Round the foot of a restaurant robot runs a soft rim that must pass any touch on to two safety edges and stand at least 5 mm outside the hard shells, which measure 467 x 550 mm. From the floor under the robot's middle, the shells end 72 mm up, with eight M4 screws at 85 to each side, 253 ahead and behind, and at 213 to each side, 100 ahead and behind; the edges' faces form a ring of 470 x 556 with corners of R108, sides bowed by 8 and ends by 9, from 49 to 72 high, and switch after 2 mm; they are glued to a 3 mm rail, the one part of the shells that hangs lower, down to 48, with an inner face of 447 x 533. Castors sweep circles of 61 mm radius about points 145 to each side and 183 ahead and behind, sills are 10 mm high, and the robot drives at 1.2 m/s; 2,000 rims a year.

The rim has to give way by a few millimetres anywhere, yet survive daily knocks, so it is moulded in TPU with a 3 mm wall. It measures 478 x 564 mm and follows the ring of the safety edges, 0.5 to 1 mm outside them.

The wall is joined only at its foot and is free at the top, where the edges lie; a wall held at both levels would be much stiffer there. The foot is a narrow floor that ends 14 mm inside the outer face, which leaves the castors about 3 mm. It runs 22 mm above the ground, clear of the sills, and its lower edge is rounded at R12.

Eight tubes rise from the floor to the shells, so the screws hold the rim without clamping its wall. The screw heads sit deep inside them, on 3 mm seats. The four tubes at the sides pass the rail with only 0.7 mm to spare, of which the screws' play in their holes can take 0.25, so they must not grow thicker. All tall faces are drafted along the vertical; only the floor's inner edge and the screw holes, 3 mm high, are straight, which soft TPU allows. So a plain two-plate mould parted at the upper edge is enough.

The part in CadQuery (millimetres):

```python
"""Bumper. A soft rim. Its wall stands free on its foot, and gives onto the safety edges."""

import math
import cadquery as cq

WALL = 3  # of the rim, its floor and the screws' seats
SIDES = (1, -1)  # left, right
DOWN = (0, 0, -1)
RIM = (239, 282, 112, 8, 9)  # the bumper, which stands 5 or more outside the base's hard shells all round
BUMPER_Z = 22
SKIRT_Z = 72
BUMPER_R = 12  # its lower edge
SKIRT_SCREWS = [(sx * x, sy * y) for x, y in ((85, 253), (213, 100)) for sx in SIDES for sy in SIDES]


def outline(size, inset=0, z=0):
    """A rectangle with crowned sides and round corners, of tangent arcs."""
    a, b, r, side, end = size
    cx, cy, r = a - side - r, b - end - r, r - inset
    start, stop = 2 * math.atan(side / cy), math.pi / 2 - 2 * math.atan(end / cx)
    (x0, y0), (x1, y1), (x2, y2) = [
        (cx + r * math.cos(t), cy + r * math.sin(t)) for t in (start, (start + stop) / 2, stop)
    ]
    return (
        cq.Workplane("XY", origin=(0, 0, z))
        .moveTo(x0, -y0)
        .threePointArc((a - inset, 0), (x0, y0))
        .threePointArc((x1, y1), (x2, y2))
        .threePointArc((0, b - inset), (-x2, y2))
        .threePointArc((-x1, y1), (-x0, y0))
        .threePointArc((inset - a, 0), (-x0, -y0))
        .threePointArc((-x1, -y1), (-x2, -y2))
        .threePointArc((0, inset - b), (x2, -y2))
        .threePointArc((x1, -y1), (x0, -y0))
        .close()
    )


def stack(size, rows):
    """A solid through an outline at rows of (z, inset)."""
    wires = [outline(size, inset, z).val() for z, inset in rows]
    return cq.Workplane(obj=cq.Solid.makeLoft(wires, True))


def taper(z, d, length, draft=0.6):
    """A boss or core pin, d across at height z, that grows by its draft over length downward."""
    grown = d / 2 + length * math.tan(math.radians(draft))
    return cq.Workplane(obj=cq.Solid.makeCone(d / 2, grown, length, cq.Vector(0, 0, z), cq.Vector(*DOWN)))


def at_screws(body):
    """A body repeated at every screw."""
    shape = body.val()
    return cq.Workplane("XY").pushPoints(SKIRT_SCREWS).eachpoint(lambda place: shape.moved(place))


def bumper_body(inset=0):
    return (
        stack(RIM, [(BUMPER_Z + inset, inset + 1), (SKIRT_Z + inset / 3, inset)])
        .faces("<Z")
        .edges()
        .fillet(BUMPER_R - inset)
    )


opening = outline(RIM, 14).extrude(40).cut(
    cq.Workplane("XY").pushPoints(SKIRT_SCREWS).circle(14).extrude(40)
)
boss = taper(SKIRT_Z, 13.5, SKIRT_Z - BUMPER_Z, 1).edges(">Z").fillet(WALL / 2)
core = taper(SKIRT_Z - WALL, 9, 50, 1)
holes = (
    cq.Workplane("XY", origin=(0, 0, SKIRT_Z))
    .pushPoints(SKIRT_SCREWS)
    .circle(4.5 / 2)
    .extrude(-5)
)

result = (
    bumper_body()
    .cut(bumper_body(WALL))
    .cut(opening)
    .union(at_screws(boss))
    .cut(at_screws(core))
    .cut(holes)
)
```
